Two of these are screwed along a threaded rod to trim the smallest force of a hardness tester, 10 gf, to within 0.1 gf. The rod is M3, lies level along the lever and moves with it. From the lock nut at its root, 31.6 mm of it are free for both pieces, which are locked against each other once the force is right.

Moving a mass along the rod changes the test force by mass times distance over 26 mm. The pair should cover several gf, to take up the scatter of the lever's other parts, and still be easy to set by hand. The rod's axis is 8 mm from the side of the lever, which the pieces must not touch. The place is dry and closed. At two per tester, 800 are needed a year.

Range and fineness both come from the nut's mass. Turned from brass, 14 mm in diameter and 5 thick, one nut weighs 6.2 g. A turn of the pair moves 12.4 g by 0.5 mm and changes the force by 12.4 x 0.5 / 26 = 0.24 gf, so 0.1 gf is a little under half a turn, which fingers can set.

Together the two take up 10 mm of the rod and can travel 21.6 mm, which gives 12.4 x 21.6 / 26 = 10 gf in all. Aluminium nuts of this size would cover only about 3 gf.

The diameter is nearly what the room allows: a radius of 7 mm leaves 1 mm to the lever. The M3 thread runs through the full 5 mm, and the end faces are flat so that the nuts lock against each other. The rim has a 0.3 mm chamfer at each end.

CAD program (build123d, mm):

```python
"""Trim nut."""

from build123d import *

TRIM_NUT = (14, 5)


def outline(corners, plane=Plane.XY):
    """A sketch through corners (u, v) or (u, v, radius); a negative radius is a chamfer."""
    with BuildSketch(plane) as sketch:
        Polygon(*[c[:2] for c in corners], align=None)
        for u, v, radius in [c for c in corners if len(c) > 2]:
            corner = sketch.vertices().sort_by_distance((u, v, 0))[0]
            fillet(corner, radius) if radius > 0 else chamfer(corner, -radius)
    return sketch.sketch


def turned(*profile, mode=Mode.ADD):
    """Revolves a closed profile of (diameter, z) or (diameter, z, radius) about z."""
    revolve(outline([(d / 2, *rest) for d, *rest in profile], Plane.XZ), Axis.Z, mode=mode)


with BuildPart() as nut:
    turned((3, 0), (TRIM_NUT[0], 0, -0.3), (*TRIM_NUT, -0.3), (3, TRIM_NUT[1]))

result = nut.part
```
